The control box under a cart is folded from 3 mm sheet, and its open front measures 600 × 340 mm outside. It needs a stiff rim for its door to close on.

- The door is 3 mm thick. Foam tape, 10 mm wide, lies between door and rim, 9 mm in from the outer edge, and should be squeezed to 3.5 mm.
- Two quarter-turn latches on the door have a grip of 18.5 mm, from the door's front to the cam. Their cams reach 287 mm from the box's middle and pull on the back of the rim.
- Two weld-on hinges sit on the opposite side.
- A loaded mounting plate, 540 × 250 mm, goes in through the front; its lower edge ends up 27 mm above the box's underside.

Dust must stay out. 40 a year.

A folded sheet edge would bow between the latches and let dust past the foam. The rim is therefore a flat ring of 12 mm S235, cut by laser in one piece, so no corner joints interrupt the sealing face.

The latches settle the thickness: 18.5 mm of grip, less 3 mm of door and 3.5 mm of squeezed foam, leaves 12 mm. It also gives the hinges a solid edge to be welded to.

The ring is 600 × 340 mm outside, flush with the box, and 25 mm wide. The foam takes the band from 9 to 19 mm, which leaves 6 mm of steel inside it. The cams overlap the back by 12 mm.

The opening is 550 × 290 mm. The mounting plate passes with 5 mm on each side, and its lower edge clears the ring by 2 mm. The outer corners have a 3 mm radius and the inner ones 5 mm.

CAD program (CadQuery, mm):

```python
"""Box frame.

x is measured from the box's middle and y up from the rail top, so the box's underside is at y = 95. The back is at z = 0; the door closes on the face at z = 12.
"""

import cadquery as cq

RAIL_Z = 20  # height of the wheel flanges
DECK_Z = RAIL_Z + 750
HEAVY_T, PLATE_T = 15, 12  # deck, flanges, seats and slopes; webs and ribs
UNDER_DECK = DECK_Z - HEAVY_T
BEAM_H = 250
BEAM_Z = UNDER_DECK - BEAM_H
CAB_W = 600
CAB_LOW = 95
CAB_T, CAB_FRAME_T, CAB_FRAME_W = 3, PLATE_T, 25
CAB_RAIL = 50  # channel: height
CAB_TOP = BEAM_Z - CAB_RAIL - RAIL_Z


def oblong(inset, radius):
    """A rounded block as thick as the frame, with its edges so far inside the box's."""
    return (
        cq.Workplane("XY", origin=(0, (CAB_LOW + CAB_TOP) / 2, 0))
        .rect(CAB_W - 2 * inset, CAB_TOP - CAB_LOW - 2 * inset)
        .extrude(CAB_FRAME_T)
        .edges("|Z")
        .fillet(radius)
    )


# a band round the box's mouth
result = oblong(0, CAB_T).cut(oblong(CAB_FRAME_W, 5))
```
